- Main half of a streamlined housing on a UAV's air data boom. It carries two flow vanes and their angle sensors.
- Distances run forward from the housing's rear end; the joint with the cover is the vertical plane through its axis.
- An 8 mm boom enters 20 mm from behind. A 2 mm notch in its end must fix the housing's roll angle.
- A 6 mm probe enters from the front, its rear face 118 mm forward.
- Two 3 mm pressure tubes from the probe and the leads of both angle sensors run back into the boom's 7 mm bore.
- Vane axes cross the housing's axis at 66 and 86 mm, pointing 45° up and 45° down on this half's side.
- Each vane shaft runs in two 3 x 7 x 3 mm bearings, starting 4.5 and 9.5 mm from the axis.
- Each vane has a finger 1.4 mm wide, 13 to 15.5 mm out, and must stop at ±30°.
- Sensor boards, 1 mm thick, have 1.5 mm holes 14.4 mm apart; their outer face is 1.4 mm short of the axis.
- Four 2.2 mm tapping screws hold the cover.

Two slanted bearing bosses, stops and sensor posts inside one slim shell would need a complicated mould. Printing in PA12 makes them together, and the bearing seats are then reamed to 7.03 mm. The shaft lines the bearings up while they are bonded in.

The housing is 134 mm long and 23 mm across, with 2 mm walls and rounded ends. The solid ends hold boom and probe.

Each 10 mm boss carries both bearings with a 2 mm space between them. Above it, a collar has a gap whose flanks meet the vane's finger flat at ±30°. Two posts, one on either side of each boss, end in 1.2 mm pegs, which place the angle sensor under the shaft.

A wedge in the boom's socket narrows from 2.4 to 1.2 mm over 3 mm. It takes up the notch's play, so that the vane axes keep their angle. The socket is 21 mm deep, and the 2 mm notch binds on the wedge with the boom 20 mm in, 1 mm before its end would touch. With a wedge only 2 mm wide, the boom would meet the socket's end just as the notch reached the full width, and a wedge printed 0.1 mm thin would leave about 1.5° of roll. Here the same error only lets the boom 0.25 mm further in. The cover's half of the socket must be 21 mm deep too, or it would stop such a boom; this is asked of the cover's designer. Four 1.8 mm pilots, 5.5 mm deep, take the cover's screws.

The part in CadQuery (millimetres):

```python
"""Pod body. x runs aft from the housing's rear end, so places forward of it are negative; y points into this half, and z up.

BOOM_X and POD_X are measured from a point on the boom 83 mm behind that end.
"""

import math
import cadquery as cq

PLAY = 0.2
BOOM_D = 8
BOOM_BORE = 7
BOOM_X = (-103, 62)
KEY_W = 2.4  # the boom's notch is 2 wide
KEY_NOSE = 1.2
KEY_L = 3
KEY_ROLL = -135
SOCKET_SPARE = 1  # the notch binds on the wedge this far before the boom's end would touch
POD_X, POD_L, POD_D, POD_WALL, POD_ROOM = -83, 134, 23, 2, (-118, -28)
POD_SCREW_X = (-22, -108)
POD_SCREW_Z = 7.3
PROBE_D = 6
VANES = ((-66, 45), (-86, -45))  # place along the pod, and angle up from the XY plane
BEARING = (3, 7, 3)
BEARING_R = (4.5, 9.5)
BEARING_SEAT = 7.03
BOSS_D = 10
VANE_SWING, VANE_STOP_H, VANE_FINGER = 30, 2.5, 1.4  # the stops keep the vanes apart
VANE_BOARD, VANE_BOARD_R, VANE_PEG_X, VANE_PEG_D = (19, 12, 1), -1.4, 7.2, 1.2
VANE_POST_D = 3.2
FAR = 2000


def symmetric(*upper):
    """A section's corners, from those of its upper half."""
    return [*[(x, -z) for x, z in upper], *upper[::-1]]


def arc_middle(start, end):
    """The middle of the arc that leaves start along x and runs to end."""
    dx, dy = end[0] - start[0], end[1] - start[1]
    chord = math.hypot(dx, dy)
    return (start[0] + math.copysign(chord / 2, dx), start[1] + dy * chord / (2 * (chord + abs(dx))))


def boom_key(end, way):
    """A wedge that takes up the play of a notch as the boom is pushed home; way points along the boom."""
    return (
        cq.Workplane("XY", origin=(end, 0, BOOM_BORE / 2 - PLAY))
        .polyline(symmetric((0, KEY_W / 2), (way * KEY_L, KEY_NOSE / 2)))
        .close()
        .extrude(KEY_W)
        .rotate((0, 0, 0), (1, 0, 0), KEY_ROLL)
    )


POD_SCREWS = [(x, side * POD_SCREW_Z) for x in POD_SCREW_X for side in (-1, 1)]


def pod_shell():
    r, nose_l, tail_l = POD_D / 2, 16, 14
    room = (
        cq.Workplane("XY")
        .polyline([(POD_ROOM[0], 0), (POD_ROOM[1], 0), (POD_ROOM[1], r - POD_WALL), (POD_ROOM[0], r - POD_WALL)])
        .close()
        .revolve(360, (0, 0, 0), (1, 0, 0))
        .cut(cq.Workplane("XZ").pushPoints(POD_SCREWS).circle(3).extrude(POD_D / 2, both=True))
    )
    nose, nose_end = (nose_l - POD_L, r), (-POD_L, PROBE_D / 2 + POD_WALL)
    tail, tail_end = (-tail_l, r), (0, BOOM_D / 2 + POD_WALL)
    shell = (
        cq.Workplane("XY")
        .moveTo(0, 0)
        .lineTo(-POD_L, 0)
        .lineTo(*nose_end)
        .threePointArc(arc_middle(nose, nose_end), nose)
        .lineTo(*tail)
        .threePointArc(arc_middle(tail, tail_end), tail_end)
        .close()
        .revolve(360, (0, 0, 0), (1, 0, 0))
        .cut(room)
    )
    for d, length in (
        (BOOM_D + PLAY / 2, POD_X - BOOM_X[0] + SOCKET_SPARE),
        (BOOM_BORE, POD_L / 2),
        (PROBE_D + PLAY / 2, POD_L),
    ):
        shell = shell.cut(cq.Workplane("ZY").circle(d / 2).extrude(length))
    return shell


def at_height(z):
    return cq.Workplane("XY", origin=(0, 0, z))


pod = (
    pod_shell()
    .cut(cq.Workplane("XZ").rect(2 * FAR, 2 * FAR).extrude(FAR))
    .union(boom_key(BOOM_X[0] - POD_X - SOCKET_SPARE, 1))
)

# a boss for two bearings, a collar whose gap stops the vane, and two posts for the angle sensor
swing = math.radians(VANE_SWING)
apex = VANE_FINGER / 2 / math.sin(swing)
boss_top = BEARING_R[1] + BEARING[2]
pegs = [(-VANE_PEG_X, 0), (VANE_PEG_X, 0)]
gap = (
    at_height(boss_top)
    .polyline([(-apex, 0), *symmetric((BOSS_D, (BOSS_D + apex) * math.tan(swing)))])
    .close()
    .extrude(VANE_STOP_H)
)
mount = (
    at_height(boss_top)
    .circle(BOSS_D / 2)
    .circle((BEARING[1] + PLAY) / 2)
    .extrude(VANE_STOP_H)
    .cut(gap)
    .union(at_height(BEARING_R[0]).circle(BOSS_D / 2).extrude(boss_top - BEARING_R[0]))
    .union(
        at_height(VANE_BOARD_R)
        .pushPoints(pegs)
        .circle(VANE_POST_D / 2)
        .extrude(POD_D / 2 - POD_WALL / 2 - VANE_BOARD_R)
    )
    .union(at_height(VANE_BOARD_R).pushPoints(pegs).circle(VANE_PEG_D / 2).extrude(-VANE_BOARD[2]))
)
bore = at_height(0).circle(BEARING[1] / 2 - 0.5).extrude(POD_D)
for height in BEARING_R:
    bore = bore.union(at_height(height).circle(BEARING_SEAT / 2).extrude(BEARING[2]))  # reamed; the bearings are bonded, with the shaft to line them up

for x, angle in VANES:
    placed_mount, placed_bore = [
        part.rotate((0, 0, 0), (1, 0, 0), angle - 90).translate((x, 0, 0)) for part in (mount, bore)
    ]
    pod = pod.union(placed_mount).cut(placed_bore)

pod = pod.cut(cq.Workplane("XZ").pushPoints(POD_SCREWS).circle(1.8 / 2).extrude(-5.5))

result = pod
```
